Two small coil springs return a hand lever, and they need a fixed stop in the casing. Take x = 0 at the edges of the casing ribs that back it up, positive toward the lever.

The springs lie side by side along x, one 6 mm above the other: 4.5 mm outside, 0.4 mm wire, 22 mm free, 0.36 N/mm. The lever's seat is at x 21.1 at rest and x 12 when pressed, and its own pegs reach 4.2 mm into the springs from there. About 1 N a spring is wanted at rest.

The pocket is 15.7 mm high and 14.6 mm wide. More than 5 mm either side of centre, a wall starts at x 3.2. The stop is first fitted to the springs on the lever, and all of it then slides sideways into the casing, over sloping rib ends that compress the springs. We build 1,500 a year.

Pressed, the two springs push with about 8 N together, so strength decides little; fitting does. One small acetal moulding holds both springs and slides easily over the ribs.

It is a plate 14.4 × 15.5 mm and 1.6 mm thick, which leaves 0.1 mm of play at each edge of the pocket. Its back edges have 0.6 mm chamfers, so that it rides up the sloping ribs instead of catching. The springs are then 19.5 mm long and press with 2.5 × 0.36 = 0.9 N each.

Two pegs stand 6 mm apart and 4.2 mm long. At the root they are 3.9 mm, 0.2 mm over the springs' 3.7 mm bore, so that the springs grip and the stop stays on the lever during assembly. They taper to 3.14 mm at the tip, and where the end coil touches, 0.2 mm up, they measure 3.86 mm, which leaves 0.16 mm of that grip. Springs of this size vary by about 0.1 mm in diameter, so a wide one still has 0.06 mm. With a 3.74 mm root only 0.01 mm would be left on a spring of nominal size, and the stop could drop off. The lever's pegs need the same grip, so the lever's designer is asked for the same 3.9 mm root and 3.14 mm tip. With the lever fully pressed, about 1.9 mm remains between these pegs and the lever's.

Each peg is cored from behind with a 1.6 mm hole, which keeps its wall at 1 to 1.2 mm and avoids sink marks.

The part in CadQuery (millimetres):

```python
"""Spring abutment, drawn where it sits in the product.

The edges of the casing ribs, x = 0 in the brief, lie at x = 0.35 here. +x (HOOK_SIDE) points to the lever, z is up, and the pocket's floor is at z = 163.9.
"""

import math
import cadquery as cq

LEAD_IN = 0.38  # the pegs' taper, on the radius
LEVER_TOP = 179.5
LEVER_HEAD_Z = 164
LEVER_SPRINGS_Z = (168.7, 174.7)
SPRING_PEG_D = 3.9  # at the root, which grips the springs' 3.7 bore
SPRING_PEG_L = 4.2
ABUT_X, ABUT_T, ABUT_W, ABUT_CORE_D = 0.4, 1.6, 14.4, 1.6
RIB_LEAD = 0.6
HOOK_SIDE = cq.Vector(1, 0, 0)


def tan(angle):
    return math.tan(math.radians(angle))


def spring_peg(x, z, toward):
    return cq.Solid.makeCone(SPRING_PEG_D / 2, SPRING_PEG_D / 2 - LEAD_IN, SPRING_PEG_L, cq.Vector(x, 0, z), toward)


abutment = (
    cq.Workplane("YZ", origin=(ABUT_X, 0, (LEVER_HEAD_Z + LEVER_TOP) / 2))
    .rect(ABUT_W, LEVER_TOP - LEVER_HEAD_Z)
    .extrude(ABUT_T)
    .edges("|X")
    .fillet(1)
    .faces("<X")
    .edges()
    .chamfer(RIB_LEAD)
)
for z in LEVER_SPRINGS_Z:  # pegs, cored from behind
    core = cq.Solid.makeCone(
        ABUT_CORE_D / 2, ABUT_CORE_D / 2 - SPRING_PEG_L * tan(1), SPRING_PEG_L, cq.Vector(ABUT_X, 0, z), HOOK_SIDE
    )
    abutment = abutment.union(cq.Workplane(obj=spring_peg(ABUT_X + ABUT_T, z, HOOK_SIDE))).cut(cq.Workplane(obj=core))

result = abutment
```
